This part bolts a viewport to a CF40 vacuum port and carries its window cell, a 0.3 mm thick cup of sealing alloy (5 ppm/K) that enters from the air side and is welded by its lip. With depths from the sealing face, the standard sets 70 mm outside, 12.7 mm thickness, six 6.7 mm holes on 58.7 mm for M6 bolts with 12 mm washers, a 48.3 mm recess for a 2 mm copper gasket (half in each flange), and a knife tip at 41.9 mm diameter, 0.65 mm deep, with a 20° outer flank; the cup is 39.4 mm across from 2 mm deep, and its 41.6 mm lip has a 1 mm bend radius and its underside 10.5 mm deep. It must hold 124 N of air load through 400 °C bakes, let helium reach the closed gasket and suit a lathe that can't profile the flank, at 3,000 a year.

The hard part is welding a low-expansion cup to a steel ring that outgrows it in every bake. I use 304L stainless: it welds cleanly, bakes well and is harder than the copper.

A solid seat would force 12 ppm × 380 = 0.46% stretch into the lip. So the weld sits on a neck 0.5 mm thick and 4 mm long, freed by a 2.5 mm wide groove. The neck's end is rounded at 1 mm to centre the lip. The groove stops 6.5 mm below the sealing face, leaving 5.85 mm of steel behind the knife tip, and its mouth just clears centred washers. The 40.4 mm bore leaves 0.5 mm round the cup.

Bar is turned in two chuckings. Ball mills cut the flank and leave a 0.5 mm root radius.

Two half-round grooves, 1.25 mm deep, carry helium from the rim to behind the gasket, whose face lies 1.0 mm deep. They run midway between bolt holes. A shallow groove also circles the rim.

The part in FreeCAD (millimetres):

```python
"""Flange. The sealing face lies on z = 0 and looks to +z."""

from math import radians, sin, sqrt, tan

import FreeCAD as App
import Part
from FreeCAD import Vector

FLANGE_D = 70
FLANGE_T = 12.7
BOLT_COUNT = 6
BOLT_CIRCLE = 58.7
BOLT_HOLE_D = 6.7  # clears M6
BOLT_START = 180 / BOLT_COUNT  # the leak-test grooves lie midway between holes
RECESS_D = 48.3  # centres the CF40 copper gasket
RECESS_R = 0.5  # the root keeps the ball mill's radius
KNIFE_D = 41.9
KNIFE_DEPTH = 0.65
KNIFE_FLANK = 20  # outer side, degrees from the face
KNIFE_BACK = 25  # inner side, degrees from the axis
RECESS_DEPTH = KNIFE_DEPTH + (RECESS_D - KNIFE_D) / 2 * tan(radians(KNIFE_FLANK))  # the flank falls as far as the wall
FLOOR_DEPTH = 1.2
FLOOR_D = KNIFE_D - 2 * (FLOOR_DEPTH - KNIFE_DEPTH) * tan(radians(KNIFE_BACK))
BORE_D = 40.4
RIM_CHAMFER = 0.4
HOLE_CHAMFER = 0.3
EDGE_BREAK = 0.1
ROOT_R = 0.3
RIM_GROOVE_R = 1
RIM_GROOVE_DEPTH = 0.3
LEAK_GROOVE_COUNT = 2
LEAK_GROOVE_D = 2.5  # half round, so that it opens behind the tightened gasket
LEAK_GROOVE_L = 12  # runs out at the rim and in the recess, short of the knife edge
SLEEVE_D = 39.4
SLEEVE_DEPTH = 2
SLEEVE_H = 8.5
LIP_R = 1
NECK_D = SLEEVE_D + 2 * LIP_R
NECK_T = (NECK_D - BORE_D) / 2
NECK_DEPTH = SLEEVE_DEPTH + SLEEVE_H  # its end
SEAT_DEPTH = NECK_DEPTH - LIP_R + sqrt(LIP_R**2 - NECK_T**2)  # the end is rounded to centre the lip
RELIEF_W = 2.5
RELIEF_DEPTH = 6.5  # leaves the knife edge its backing
WELL_D = NECK_D + 2 * RELIEF_W  # opens the weld to the beam and leaves the M6 washers their land


def corner(d, depth):
    """The corner of a half section at this diameter and depth."""
    return Vector(d / 2, 0, -depth)


def fillet(before, point, after, radius):
    """Start, middle and end of the arc that rounds the corner at point."""
    u = (before - point).normalize()
    v = (after - point).normalize()
    half = u.getAngle(v) / 2
    reach = radius / tan(half)
    middle = point + (u + v).normalize() * (radius / sin(half) - radius)
    return point + u * reach, middle, point + v * reach


recess_root = fillet(corner(RECESS_D, 0), corner(RECESS_D, RECESS_DEPTH), corner(KNIFE_D, KNIFE_DEPTH), RECESS_R)
floor_root = fillet(corner(KNIFE_D, KNIFE_DEPTH), corner(FLOOR_D, FLOOR_DEPTH), corner(BORE_D, FLOOR_DEPTH), ROOT_R)

rim_groove_w = 2 * sqrt(RIM_GROOVE_R**2 - (RIM_GROOVE_R - RIM_GROOVE_DEPTH)**2)
rim_groove = [
    corner(FLANGE_D, (FLANGE_T + rim_groove_w) / 2),
    corner(FLANGE_D - 2 * RIM_GROOVE_DEPTH, FLANGE_T / 2),
    corner(FLANGE_D, (FLANGE_T - rim_groove_w) / 2),
]

neck_end = corner(NECK_D, NECK_DEPTH)
seat_end = corner(BORE_D, SEAT_DEPTH)
lip_centre = corner(NECK_D, NECK_DEPTH - LIP_R)
seat_middle = lip_centre + (neck_end + seat_end - lip_centre * 2).normalize() * LIP_R

edges = Part.makePolygon([
    neck_end, corner(NECK_D, RELIEF_DEPTH), corner(WELL_D, RELIEF_DEPTH),  # weld neck and relief groove
    corner(WELL_D, FLANGE_T - EDGE_BREAK), corner(WELL_D + 2 * EDGE_BREAK, FLANGE_T),
    corner(FLANGE_D - 2 * RIM_CHAMFER, FLANGE_T), corner(FLANGE_D, FLANGE_T - RIM_CHAMFER),
    rim_groove[0],
]).Edges
edges.append(Part.Arc(*rim_groove).toShape())
edges += Part.makePolygon([
    rim_groove[2],
    corner(FLANGE_D, RIM_CHAMFER), corner(FLANGE_D - 2 * RIM_CHAMFER, 0),  # faces and rim
    corner(RECESS_D + 2 * EDGE_BREAK, 0), corner(RECESS_D, EDGE_BREAK),
    recess_root[0],
]).Edges
edges.append(Part.Arc(*recess_root).toShape())
edges += Part.makePolygon([
    recess_root[2], corner(KNIFE_D, KNIFE_DEPTH), floor_root[0],  # gasket recess and knife edge
]).Edges
edges.append(Part.Arc(*floor_root).toShape())
edges += Part.makePolygon([
    floor_root[2],
    corner(BORE_D + 2 * EDGE_BREAK, FLOOR_DEPTH), corner(BORE_D, FLOOR_DEPTH + EDGE_BREAK),
    seat_end,  # bore
]).Edges
edges.append(Part.Arc(seat_end, seat_middle, neck_end).toShape())  # seat of the sleeve's lip

section = Part.Face(Part.Wire(edges))
flange = section.revolve(Vector(0, 0, 0), Vector(0, 0, 1), 360)

# Bolt holes, chamfered at both ends
hole_r = BOLT_HOLE_D / 2
hole = Part.makeCylinder(hole_r, FLANGE_T, Vector(BOLT_CIRCLE / 2, 0, -FLANGE_T)).multiFuse([
    Part.makeCone(hole_r, hole_r + HOLE_CHAMFER, HOLE_CHAMFER, Vector(BOLT_CIRCLE / 2, 0, -HOLE_CHAMFER)),
    Part.makeCone(hole_r + HOLE_CHAMFER, hole_r, HOLE_CHAMFER, Vector(BOLT_CIRCLE / 2, 0, -FLANGE_T)),
])
for i in range(BOLT_COUNT):
    flange = flange.cut(hole.rotated(Vector(0, 0, 0), Vector(0, 0, 1), BOLT_START + i * 360 / BOLT_COUNT))

# Leak-test grooves lead helium from the rim to the gasket
leak_groove = Part.makeCylinder(
    LEAK_GROOVE_D / 2, LEAK_GROOVE_L,
    Vector((FLANGE_D + RECESS_D) / 4 - LEAK_GROOVE_L / 2, 0, 0), Vector(1, 0, 0),
)
for i in range(LEAK_GROOVE_COUNT):
    flange = flange.cut(leak_groove.rotated(Vector(0, 0, 0), Vector(0, 0, 1), i * 360 / LEAK_GROOVE_COUNT))

result = flange.removeSplitter()
Part.show(result)
```
